This axle supports the outer end of a servo-driven cord spool, so that the servo's own bearing does not carry the whole pull. All distances run outward from the end face of the servo's shaft.

The shaft is tapped M3, 4.8 mm deep. The spool has a 4 mm bore and reaches to 15.5 mm. A plastic wall from 15.9 to 18.9 mm has a reamed 4 mm hole, which is the bearing. The axle goes in after the spool, from outside, through the wall and the spool, and must come out the same way for service.

It turns with the shaft through 144° and back. The wall takes about 120 N at stall. The room is dry, and we build ten a year.

Since everything goes in through a 4 mm hole, the axle can have no head. It is a plain 3.94 mm journal with an M3 thread at the inner end and a 1 × 1 mm driver slot at the outer one. It stands 1.2 mm out of the wall, where the slot can be reached.

The shoulder seats on the shaft's end face. A 1 mm neck of 2.3 mm diameter lets the thread run out, so that the shoulder seats fully. The thread stops 0.5 mm short of the bottom of the tapped hole. At stall the wall's friction drags on the axle with about 120 × 0.3 × 2 = 72 N mm, and one of the two ways of turning unscrews it. So the thread goes in with threadlocker, of a grade that a screwdriver can undo for service.

In the wall, 120 / (3.94 × 3) is about 10 MPa, acceptable for slow turning in plastic. Over the short gap from spool to wall the bending stress is under 40 MPa. Stainless 303 is easily turned and needs no plating, which would eat into the 0.06 mm of play.

CAD program (CadQuery, mm):

```python
"""Spool axle. Screws into the servo's shaft until its shoulder seats on it, carries the spool and runs in the plastic wall.
Z points outward; z = 0 lies 6.9 mm outward of the shaft's end face, which is at SPLINE_END."""

import cadquery as cq

POST_WIDTH = 24
SIDE = POST_WIDTH / 2
SERVO_UP = 10
COLLAR_HEIGHT = 1.6
SPLINE_HEIGHT = 3.8
SPLINE_TAP = 4.8
SERVO_PLAY = 0.3
EAR_X = -SIDE - SERVO_PLAY - SERVO_UP
SPLINE_END = EAR_X + SERVO_UP + COLLAR_HEIGHT + SPLINE_HEIGHT
AXLE_D, AXLE_PLAY, AXLE_THREAD, AXLE_NECK = 4, 0.06, 3, 2.3
AXLE_START, AXLE_END = SPLINE_END - SPLINE_TAP + 0.5, SIDE + 1.2
AXLE_RELIEF, AXLE_SLOT = 1, (1, 1)
EDGE_BREAK = 0.4

journal, thread, neck = (AXLE_D - AXLE_PLAY) / 2, AXLE_THREAD / 2, AXLE_NECK / 2
relief = SPLINE_END - AXLE_RELIEF
axle = (
    cq.Workplane("XZ")
    .polyline([(0, AXLE_START), (thread - EDGE_BREAK, AXLE_START), (thread, AXLE_START + EDGE_BREAK), (thread, relief), (neck, relief), (neck, SPLINE_END),
               (journal, SPLINE_END), (journal, AXLE_END - EDGE_BREAK), (journal - EDGE_BREAK, AXLE_END), (0, AXLE_END)])
    .close()
    .revolve(360, (0, 0, 0), (0, 1, 0))
    .faces(">Z").workplane()
    .rect(2 * AXLE_D, AXLE_SLOT[0])
    .cutBlind(-AXLE_SLOT[1])
)

result = axle
```
